- Joins a stove's sheet steel lid to its left-hand pivot and limits the opening to 100°.
- Datum: the pivot axis, lid shut.
- The lid's panel has its underside 26.5 mm above the axis and is flat for welding from 55 mm forward. Nearer the rear edge a gutter hangs down to 23.7 mm.
- The leaf leaves the lid through a 3 mm wide slot in the skirt, 14 mm in front of the axis and open up to 22.5 mm. The tray's rim below is at 7 mm.
- Pivot: a shoulder 6 mm in diameter and 3.5 mm long.
- Stop: an upright face on the stove, 7.5 mm in front of the axis, from 3 to 47 mm below it.
- Worst load: 8 N pushing the open lid back, 350 mm from the axis.
- Heat from the burners; washed with the lid.
- Quantity: 60,000 a year.

The leaf has to thread between the gutter above and the tray's rim below. An upright plate does this best, since it is thin across the slot and stiff against the lid's swing. I blank it from 1.52 mm DC01, bend a flange along the top, weld it under the panel and enamel it with the lid.

The arm runs from 10 to 21.5 mm above the axis. That clears the rim by 3 mm and the gutter by 2.2 mm. Only beyond 59 mm does it rise to the panel, with a flange 56 mm long for the welds. The push gives 8 × 350 = 2.8 N·m. On an arm 11.5 mm deep that is about 85 MPa, which mild sheet bears.

Behind the pivot runs a tail whose lower edge slopes at 10° to the arm, so with the lid turned through 100° that edge stands upright and lies flat on the stop. The 6.8 mm hole leaves room for enamel round the 6 mm shoulder.

The model, in CadQuery:

```python
"""Left hinge leaf."""

import math

import cadquery as cq

BODY_H = 83
SHEET = 0.61
RIM_H = 6
ENAMEL_ROOM = 0.12  # under the edges of tray and lid
LID_Z = BODY_H + RIM_H + ENAMEL_ROOM
LID_H = 20
PIVOT_BACK = 9
PIVOT_Z = 82
LID_OPEN = 100
HINGE_T = 1.52
HINGE_BEND = 0.8
EYE_R = 6.5
PIVOT_HOLE = 6.8
LEAF_SPAN, LEAF_FLANGE, LEAF_LOW, LEAF_HIGH, TAIL_L, TAIL_W = (-115, -59), 14, 10, 21.5, 15, 7
LEAF_TOP = LID_Z + LID_H - SHEET - PIVOT_Z


def profile(points):
    """A polygon; a third number rounds that corner."""
    corners = [p[:2] for p in points]
    face = cq.Sketch().polygon(corners + corners[:1]).reset()
    for x, y, radius in points:
        if radius:
            face = face.vertices(cq.selectors.NearestToPointSelector((x, y, 0))).fillet(radius).reset()
    return face


def turned(x, y, angle):
    """A point turned about the pivot."""
    a = math.radians(angle)
    return x * math.cos(a) - y * math.sin(a), x * math.sin(a) + y * math.cos(a)


def leaf_blank():
    """Outline (rearward, up, radius), hole and flange; when the lid is open, the tail lies flat on the stop."""
    (front, rear), root, stop = LEAF_SPAN, LEAF_TOP - HINGE_BEND - HINGE_T, HINGE_T - PIVOT_BACK
    heel, tip, back = [turned(*p, LID_OPEN) for p in ((stop, EYE_R + HINGE_T), (stop, -TAIL_L), (stop + TAIL_W, -TAIL_L))]
    return [(front, root, 0), (front, LEAF_LOW, 4), (-EYE_R, LEAF_LOW, 3), (*heel, 6), (*tip, 3), (*back, 3),
            (0, LEAF_HIGH, 15), (rear, LEAF_HIGH, 0.8), (rear, root, 0)], PIVOT_HOLE, LEAF_FLANGE


def hinge_plate(points, hole, flange):
    """A plate about z = 0 with the pivot at the origin; a flange is bent toward +z between the outline's ends."""
    (start, root, _), end, r = points[0], points[-1][0], HINGE_BEND + HINGE_T / 2
    inner, outer, s = HINGE_BEND, HINGE_BEND + HINGE_T, math.sqrt(0.5)
    plate = (
        cq.Workplane("XY")
        .placeSketch(profile(points).circle(hole / 2, mode="s"))
        .extrude(HINGE_T / 2, both=True)
    )
    bend = (
        cq.Workplane("YZ", origin=(start, 0, 0))
        .moveTo(root, -HINGE_T / 2)
        .threePointArc((root + outer * s, r - outer * s), (root + outer, r))
        .lineTo(root + outer, flange)
        .lineTo(root + inner, flange)
        .lineTo(root + inner, r)
        .threePointArc((root + inner * s, r - inner * s), (root, HINGE_T / 2))
        .close()
        .extrude(end - start)
    )
    return plate.union(bend)


def make_right_hinge_leaf():
    return hinge_plate(*leaf_blank())


result = make_right_hinge_leaf().mirror("XY")
```
